This is the valve side of a wheelbarrow wheel's rim, which meets a mating half at the wheel's middle plane and carries a standard 8 inch tyre with inner tube. The tyre needs a bead seat of 203 mm diameter, a flange 27.5 mm from the middle plane and about 221 mm across, and a way to get its bead over that flange with hand levers; the tube's TR13 valve needs an 11.5 mm hole. A 35 mm hub tube runs through the centre. The wheel carries 1,200 N plus side knocks, and at 2 bar the air pushes the halves apart with 7 kN; 100,000 a year, outdoors.

A rim in two halves can be drawn from sheet without undercuts. I use 1.2 mm drawing steel, DC01.

A flat ring between the dome and the well lies on the middle plane and gives the electrodes room for a seam weld all round, at about 14 N per mm from the air. Inside it the sheet domes out to a boss 24 mm from the middle plane. With the mating half this holds the hub at two places 48 mm apart, which resists side knocks. The hub's hole is 35.4 mm, for a slip fit before welding.

Outside the ring, a well of 172 mm diameter rises to the seat at 45 degrees. It is 15.5 mm deep against the flange's 9 mm, so one side of the bead can drop in while the other is levered over. The valve's hole is pierced square to that slope. The flange's edge turns outward, away from the inner tube.

The model, in CadQuery:

```python
"""Valve rim half."""

from math import radians, tan
import cadquery as cq

VALVE_HOLE = 11.5
SEAT_R, SEAT_W = 101.5, 55  # 8 inch rim, 2.15 inch between the flanges
RIM_R, WELL_R, DOME_R, BOSS_R, DOME_BEND_R = 110.5, 86, 70, 45, 60
RIM_T, RIM_W, RIM_BEND_R, WELL_ANGLE, DOME_H = 1.2, 68, 4, 45, 24
HUB_HOLE = 35.4
WELL_W = 2 * (SEAT_R - WELL_R) * tan(radians(WELL_ANGLE))
VALVE = cq.Location(((WELL_R + SEAT_R) / 2, 0, WELL_W / 4), (0, -WELL_ANGLE, 0))
RIM_POINTS = [(HUB_HOLE / 2, DOME_H), (BOSS_R, DOME_H), (DOME_R, 0), (WELL_R, 0), (SEAT_R, WELL_W / 2),
              (SEAT_R, SEAT_W / 2), (RIM_R, SEAT_W / 2), (RIM_R, RIM_W / 2)]
RIM_RADII = [DOME_BEND_R, *[RIM_BEND_R] * 5]


def rim_line(offset):
    """Points of the bent rim line, moved to its left: first end, three points per bend, last end."""
    points = [cq.Vector(*p) for p in RIM_POINTS]
    up = cq.Vector(0, 0, 1)
    line = [points[0] + up.cross((points[1] - points[0]).normalized()) * offset]
    for before, corner, after, radius in zip(points, points[1:], points[2:], RIM_RADII):
        d1, d2 = (corner - before).normalized(), (after - corner).normalized()
        n1, n2 = up.cross(d1), up.cross(d2)
        middle = (n1 + n2).normalized()
        setback = radius * tan(d1.getAngle(d2) / 2)
        side = radius if d1.cross(d2).z > 0 else -radius  # centre to the left or right
        start, end = corner - d1 * setback, corner + d2 * setback
        centre = start + n1 * side
        line += [start + n1 * offset, centre + middle * (offset - side), end + n2 * offset]
    line.append(points[-1] + up.cross((points[-1] - points[-2]).normalized()) * offset)
    return [(p.x, p.y) for p in line]


def draw_bends(sketch, line):
    """Draw on from the first point of a rim line to its last."""
    for i in range(1, len(line) - 1, 3):
        sketch = sketch.lineTo(*line[i]).threePointArc(line[i + 1], line[i + 2])
    return sketch.lineTo(*line[-1])


def make_rim():
    """Half of the rim: hub boss, dome, welding ring on z = 0, well, bead seat and flange."""
    outside, inside = rim_line(0), rim_line(RIM_T)[::-1]
    profile = draw_bends(cq.Workplane("XZ").moveTo(*outside[0]), outside)
    profile = draw_bends(profile.lineTo(*inside[0]), inside)
    return profile.close().revolve(360, (0, 0, 0), (0, 1, 0))


valve_hole = cq.Workplane(cq.Plane(VALVE)).circle(VALVE_HOLE / 2).extrude(3 * RIM_T, both=True)

result = make_rim().cut(valve_hole)
```
